A 38 mm suction cup, rated at 40 N, has to stand upright on a robot's teaching tool and get its vacuum from the side. The part that carries it is held by one M5 screw from below through a 9 mm plate; on top it takes the cup's G1/8 male thread, 7 mm long, under a seat 28 mm across, and on its left side a push-in hose fitting with an M5 thread 4 mm long and a body 9.5 mm in diameter. Both joints must be airtight, in a classroom, for 1,500 tools a year.

One turned piece can be column, manifold and thread for the cup. It is 49 mm long and 20 mm in diameter, and widens to 24 mm at the top to give the cup's seat more support.

A 4 mm passage runs down from the G1/8 thread and meets the side port 23 mm above the foot. The M5 fixing thread comes up from below and stops about 3 mm short of the passage, so the screw can't leak.

A fitting doesn't seal on a round flank, so a 12 mm flat is sunk 2 mm into the side round the port. The taper starts 7 mm above the port, just clear of that flat.

I turn it from 6061-T6 bar, then drill and tap the holes.

The model, in FreeCAD:

```python
"""Cup stem."""

import FreeCAD as App
import Part
from FreeCAD import Vector

LEFT = Vector(0, 1, 0)
UP = Vector(0, 0, 1)
DOWN = Vector(0, 0, -1)
PITCH = {5: 0.8, 9.728: 0.907}
G_EIGHTH = 9.728  # ISO 228 G1/8
STOCK = 2.5
STEM = 20
STEM_HEAD = 24
STEM_LENGTH = 49
STEM_PORT = 23


def half_section(points):
    """The face that is revolved about Z, from (diameter, z) corners."""
    corners = [Vector(d / 2, 0, z) for d, z in points]
    return Part.Face(Part.makePolygon(corners + corners[:1]))


def turned(points, at=Vector(0, 0, 0), way=UP):
    """The solid of revolution with its axis through a point, along the given way."""
    solid = half_section(points).revolve(Vector(0, 0, 0), UP, 360)
    solid.Placement = App.Placement(at, App.Rotation(UP, way))
    return solid


def blind_tap(d, depth, at, way):
    core, floor = d - PITCH[d], -depth - 3 * PITCH[d]
    corners = [(0, 0), (d, 0), (d, -depth), (core, -depth), (core, floor), (0, floor - 0.18 * core)]
    return turned(corners, at, way)


def blind_drill(d, depth, at, way):
    return turned([(0, 0), (d, 0), (d, -depth), (0, -depth - 0.18 * d)], at, way)


def make_cup_stem():
    outside = [(STEM_HEAD, STEM_LENGTH), (STEM_HEAD, STEM_LENGTH - 3), (STEM, STEM_PORT + 7), (STEM, 0)]
    stem = turned(outside + [(0, 0), (0, STEM_LENGTH)])
    top = Vector(0, 0, STEM_LENGTH)
    port_face = Vector(0, STEM / 2 - 2, STEM_PORT)

    # cup thread
    stem = stem.cut(blind_tap(G_EIGHTH, 8, top, UP))
    # vacuum passage
    stem = stem.cut(blind_drill(4, STEM_LENGTH - STEM_PORT + 3, top, UP))
    # fixing screw
    stem = stem.cut(blind_tap(5, 13, Vector(0, 0, 0), DOWN))
    # port face
    stem = stem.cut(Part.makeCylinder(12 / 2, 2 + 2 * STOCK, port_face, LEFT))
    # port
    return stem.cut(blind_tap(5, 5.5, port_face, LEFT))


result = make_cup_stem()
Part.show(result)
```
